In a parallel gripper a servo turns one crank, and that crank turns a second one the opposite way by teeth. This part is the second crank and swings its own finger. The datum is its pivot axis, on the front face of the gripper's plate.

- Mating teeth: module 1.5, 20° pressure angle, as of a 19-tooth gear, axis 28.5 mm away; ratio 1:1. One of them stands 136° from the first crank's arm, measured on the side toward this part.
- Swing: from 1° to 88° away from the gripper's length.
- The plate and the finger are both 4 mm thick, in one plane, with 5.8 mm holes. The finger's hole is 29 mm from the pivot. M3 screws pass through both, each with a 7 mm washer at the back, which is too wide for the hole.
- A parallel link runs beside it, its centre line 9.6 mm away when shut. The link's eye is 8.4 mm across and lies in the part's plane, 19 mm along.
- Load: 0.4 N m through the teeth at stall.
- Dry room, no lubrication; 2,000 a year.

Teeth, arm and both pivots come from one mould, in PA6-GF30, which runs dry against its neighbours.

The swing of 87° uses 4.6 tooth pitches, so a sector of seven teeth covers it and a full gear isn't needed. At stall the teeth carry 0.4 / 0.01425 = 28 N. With a 3 mm face that is about 28 / (3 × 1.5 × 0.31) = 20 MPa at the root, low for this nylon.

Each pivot is a hollow spigot, 5.7 mm outside and 3.2 mm inside. From its 9.4 mm land to its end it spans 4.1 mm, slightly more than the plate. The M3 screw therefore clamps the spigot, and the joint keeps 0.1 mm of end play.

The arm tapers from 12.5 to 10.4 mm. A shallow hollow in its flank leaves about 0.5 mm for the link's eye when the jaws are shut. Two spare holes flank the pivot.

CAD program (CadQuery, mm):

```python
"""Idler crank. Its arm points along +x and its front along +z; z = 0 is the arm's back, 0.2 in front of the plate's front face."""

import math
import cadquery as cq

M25_HOLE = 2.9
HORN_PCD = 14
GRIP_T = 4
GRIP_GAP = 0.2
MODULE, TEETH, SECTOR_TEETH, SECTOR_MID, BACKLASH, PRESSURE_ANGLE = 1.5, 19, 7, 136, 0.25, 20
CRANK_L, CRANK_T, CRANK_ROOT_W, CRANK_TIP_R = 29, 3, 12.5, 5.2
LINK_OFFSET = (-9.25, 19)  # from the crank's pivot to the inner link's
LINK_EYE_D = 8.4
SPIGOT_D = 5.7
SPIGOT_BORE = 3.2
END_PLAY = 0.1
THRUST_D = 9.4  # the lands on which the cranks run
RELIEF_R, RELIEF_GAP = 12, 0.2  # a crank's flank clears the inner link's eye when the jaws are shut
CRANK_Z, LINK_Z = GRIP_T / 2 + GRIP_GAP, (GRIP_T + END_PLAY) / 2


def gear_tooth():
    """One involute tooth along +x."""
    pitch_r, alpha = MODULE * TEETH / 2, math.radians(PRESSURE_ANGLE)
    base_r, tip_r = pitch_r * math.cos(alpha), pitch_r + MODULE

    def flank(r):
        roll = math.acos(base_r / r)
        half = (math.pi * MODULE - BACKLASH) / (4 * pitch_r) + math.tan(alpha) - alpha - math.tan(roll) + roll
        return r * math.cos(half), r * math.sin(half)

    side = [flank(r) for r in (base_r, pitch_r, tip_r)]
    other = [(x, -y) for x, y in side]
    foot = pitch_r - 2 * MODULE
    return (
        cq.Workplane("XY")
        .moveTo(*side[0])
        .threePointArc(side[1], side[2])
        .lineTo(*other[2])
        .threePointArc(other[1], other[0])
        .lineTo(foot, other[0][1])
        .lineTo(foot, side[0][1])
        .close()
        .extrude(CRANK_T)
    )


def crank_plate(sector_mid):
    """Toothed hub at the origin, arm along +x."""
    step, root_r = 360 / TEETH, MODULE * (TEETH / 2 - 1.25)
    arm = (
        cq.Workplane("XY")
        .moveTo(0, -CRANK_ROOT_W / 2)
        .lineTo(CRANK_L, -CRANK_TIP_R)
        .threePointArc((CRANK_L + CRANK_TIP_R, 0), (CRANK_L, CRANK_TIP_R))
        .lineTo(0, CRANK_ROOT_W / 2)
        .close()
        .extrude(CRANK_T)
    )
    plate = cq.Workplane("XY").circle(root_r).extrude(CRANK_T).union(arm)
    tooth = gear_tooth()
    for i in range(SECTOR_TEETH):
        angle = sector_mid + step * (i - (SECTOR_TEETH - 1) / 2)
        plate = plate.union(tooth.rotate((0, 0, 0), (0, 0, 1), angle))
    relief_y = math.copysign(RELIEF_R - LINK_OFFSET[0] - LINK_EYE_D / 2 - RELIEF_GAP, sector_mid)
    relief = cq.Workplane("XY").center(LINK_OFFSET[1], relief_y).circle(RELIEF_R).extrude(CRANK_T)
    return plate.cut(relief)


sector_mid = -SECTOR_MID - 180 / TEETH
spigots = [(0, 0), (CRANK_L, 0)]
openings = [(HORN_PCD / 2, 0), (-HORN_PCD / 2, 0)]

lands = cq.Workplane("XY").pushPoints(spigots).circle(THRUST_D / 2).extrude(LINK_Z - CRANK_Z)
pins = (
    cq.Workplane("XY")
    .pushPoints(spigots)
    .circle(SPIGOT_D / 2)
    .extrude(-CRANK_Z - LINK_Z)
    .faces("<Z")
    .edges()
    .chamfer(0.3)
)
bores = (
    cq.Workplane("XY")
    .pushPoints(spigots)
    .circle(SPIGOT_BORE / 2)
    .extrude(2 * CRANK_Z, both=True)
)
horn_holes = (
    cq.Workplane("XY")
    .pushPoints(openings)
    .circle(M25_HOLE / 2)
    .extrude(2 * CRANK_Z, both=True)
)

result = crank_plate(sector_mid).union(lands).union(pins).cut(bores).cut(horn_holes)
```
